- One of a pair that holds the lower eye of the front damper on a rover's front arm.
- Datum: the eye's axis. The arm's bridge plate lies with its top face 16 below it.
- The damper's eye is 14 wide with a 9 mm end radius, and takes an M8 bolt.
- The bridge is 6 thick. It has a slot 8.3 × 4.3 for each lug, centred 6 behind the eye. It is cut away from 2.5 ahead of the eye, and the 6 mm edge of an upright plate stands in the cut, flush with the top, from 6 to 12 ahead.
- Load: 2.1 kN from the damper at full travel, shared by two lugs, pushing forward and down at about 47° to the bridge.
- Outdoors, in mud.
- Needed: 80 a year, four per rover.

Each lug takes about 1.06 kN. Some 0.72 kN of it runs along the bridge, 16 mm above the base: 11.5 N m. A 4 mm S235 plate with a 24 mm base sees about 30 MPa from that, and 8 MPa more from the downward part.

The outline tapers from the base to an 11 mm radius round the eye. The hole is 8.4 mm, close on the M8 bolt.

The tab is 8 mm wide, 3 mm deep and set 6 mm behind the eye, where the bridge has its slot. That leaves the front of the base flat, so it stands on the edge of the upright plate, and the forward push goes down into that plate. The lug is laser cut and welded, with no further machining.

CAD program (CadQuery, mm):

```python
"""Root lug."""

from math import acos, atan2, cos, hypot, sin
import cadquery as cq

PLATE = 4
ROOT_BRIDGE, ROOT_TAB_AT = 6, 6  # the plate under the front damper, and how far behind the eye its lugs' tabs lie
LUG_REACH = 22
LUG_BASE = 24
LUG_TAB = 8
EYE_RADIUS = 11

reach = LUG_REACH - ROOT_BRIDGE
tab_at = ROOT_TAB_AT

# where the lug's straight flank runs tangentially into the eye
flank = atan2(-reach, LUG_BASE / 2) + acos(EYE_RADIUS / hypot(LUG_BASE / 2, reach))
x, y = EYE_RADIUS * cos(flank), EYE_RADIUS * sin(flank)

lug = (
    cq.Workplane("XY")
    .moveTo(-LUG_BASE / 2, -reach)
    .lineTo(LUG_BASE / 2, -reach)
    .lineTo(x, y)
    .threePointArc((0, EYE_RADIUS), (-x, y))
    .close()
    .moveTo(0, 0)
    .circle(4.2)
    .extrude(PLATE / 2, both=True)
)
tab = cq.Workplane("XY").box(LUG_TAB, 2 * (PLATE - 1), PLATE).translate((tab_at, -reach, 0))

result = lug.union(tab)
```
